Each side of a pallet truck's lift has a lever that guides the fork's heel and works a push rod. Design that lever; 600 a year, indoor use.

Datum: the fixed pivot, with forks raised, forward and up positive. The heel pin is at (180, 60), the push rod's pin at (185, 6). Lowering swings the lever 37° down. Bushes are 23 mm outside at the pivot and rod pin, 28 at the heel. At the pivot it runs between lugs 25 mm apart, and the bush flanges take 1.5 mm on each side. Plates 12 mm thick will be added to both faces round heel and rod pin, to seat longer bushes.

A tube, 42 mm outside and 28 inside, ties the two levers together at (120, 40) and is closed by them. The lever passes a slot 25 mm wide, 75 to 95 mm forward, from 70 below the pivot to 70 above. Loads: 30 kN from the rod, 36 at the heel, 10 at the pivot.

Three pins in one plane suit a flat profile, so the lever is laser cut from S355. It is 20 mm thick: with the bush flanges that makes 23 mm between lugs 25 mm apart. The bores are reamed in line after the tube and side plates are welded on.

The rod pushes 54 mm from the heel pin, which bends the lever with up to 30 × 54 = 1,620 N m. The heel eye therefore has a radius of 34 mm. Across its 28 mm bore the plate alone sees about 113 MPa, before the added plates help.

Toward the pivot the bending fades, and the outline tapers to a 22 mm radius. This also leaves about 8 mm to the slot's end at the top and bottom of its swing. A second lobe, 21 mm in radius at its end, carries the rod pin.

A 6.6 mm hole at the tube's centre vents it, since the levers close both its ends for welding and coating.

The model, in CadQuery:

```python
"""Lift lever."""

import math
import cadquery as cq

LEVER_ARM = cq.Vector(180, 60)
CRANK_ARM = cq.Vector(5, -54)
TUBE_ARM = cq.Vector(120, 40)
LEVER_T = 20
PIN_D = 20
HEEL_PIN_D = 25
PIVOT_D = 25
BUSH_WALL = 1.5
BUSH_D = PIN_D + 2 * BUSH_WALL
HEEL_BUSH_D = HEEL_PIN_D + 2 * BUSH_WALL


def round_eyes(a, ra, b, rb):
    """The plate drawn taut round two eyes, with centres a and b and radii ra and rb."""
    along = (b - a).normalized()
    across = cq.Vector(along.y, -along.x)
    angle = math.acos((ra - rb) / (b - a).Length)
    out = along * math.cos(angle) + across * math.sin(angle)
    back = along * math.cos(angle) - across * math.sin(angle)
    start, end = a + out * ra, a + back * ra
    side = b + out * rb
    return (
        cq.Workplane("XY")
        .moveTo(start.x, start.y)
        .lineTo(side.x, side.y)
        .threePointArc(b + along * rb, b + back * rb)
        .lineTo(end.x, end.y)
        .threePointArc(a - along * ra, start)
        .close()
        .extrude(LEVER_T)
    )


lever = round_eyes(cq.Vector(0, 0), 22, LEVER_ARM, 34)
crank = round_eyes(LEVER_ARM + CRANK_ARM, 21, LEVER_ARM - cq.Vector(3, 6), 32)

result = (
    lever.union(crank)
    .faces(">Z")
    .workplane(origin=(0, 0, 0))
    .pushPoints([cq.Vector(0, 0), LEVER_ARM + CRANK_ARM])
    .hole(BUSH_D)
    .pushPoints([LEVER_ARM])
    .hole(HEEL_BUSH_D)
    .pushPoints([TUBE_ARM])
    .hole(6.6)  # vents the torsion tube
)
```
